Under our blimp's belly a camera head hangs on two crossed bars, each lashed to the hull at both ends. I need the bar; 24 a year.

Datum is its middle, where it crosses the round head base. The bar passes through two bored bosses, 12.2 mm in diameter, which lie from 106 to 130 mm either side of the middle. One boss has a 3.4 mm cross hole at 120 mm, horizontal. The lashings pull on lugs that slip over the bar, with a 12.2 mm groove. They sit 310 mm from the middle, are 22 mm long, and have a horizontal 3.4 mm hole.

Head and camera weigh 6.7 kg, and a bump triples that over the four ends. The ends swing near a gas-filled skin, so bought caps will cover them. Keep it light and proof against dew.

Three times 6.7 kg is 197 N, or 49 N at each end. From lug to boss the lever is 310 - 130 = 180 mm, so the bar bends by 8.9 N m.

Drawn 6061-T6 tube of 12 x 0.8 mm fits the 12.2 mm bores and has a section modulus of 74 mm³. That gives 120 MPa, against a yield of about 275. A solid bar would weigh about four times as much for strength that is not needed.

The tube is sawn to 660 mm, which leaves 9 mm beyond each lug, then drilled in a jig and anodised. Three 3.4 mm holes take M3 bolts as pins: two for the lugs, and one at 120 mm that stops the bar from sliding in the base. The other boss needs none. All holes are horizontal. They lie on the neutral axis of the bending and cost almost no strength.

CAD program (build123d, mm):

```python
"""Head stay. x runs along the bar from its middle; z runs along the holes and is horizontal once the bar is fitted."""

from build123d import *

TUBE_D = 12
TUBE_WALL = 0.8
M3_CLEAR = 3.4
STAY_L = 660
STAY_PIN = 120
STAY_LUG = 310
STAY_HOLES = (-STAY_LUG, STAY_PIN, STAY_LUG)

with BuildPart() as stay:
    with BuildSketch(Plane.YZ):
        Circle(TUBE_D / 2)
        Circle(TUBE_D / 2 - TUBE_WALL, mode=Mode.SUBTRACT)
    extrude(amount=STAY_L / 2, both=True)
    with Locations(*[(x, 0) for x in STAY_HOLES]):
        Cylinder(M3_CLEAR / 2, 2 * TUBE_D, mode=Mode.SUBTRACT)

result = stay.part
```
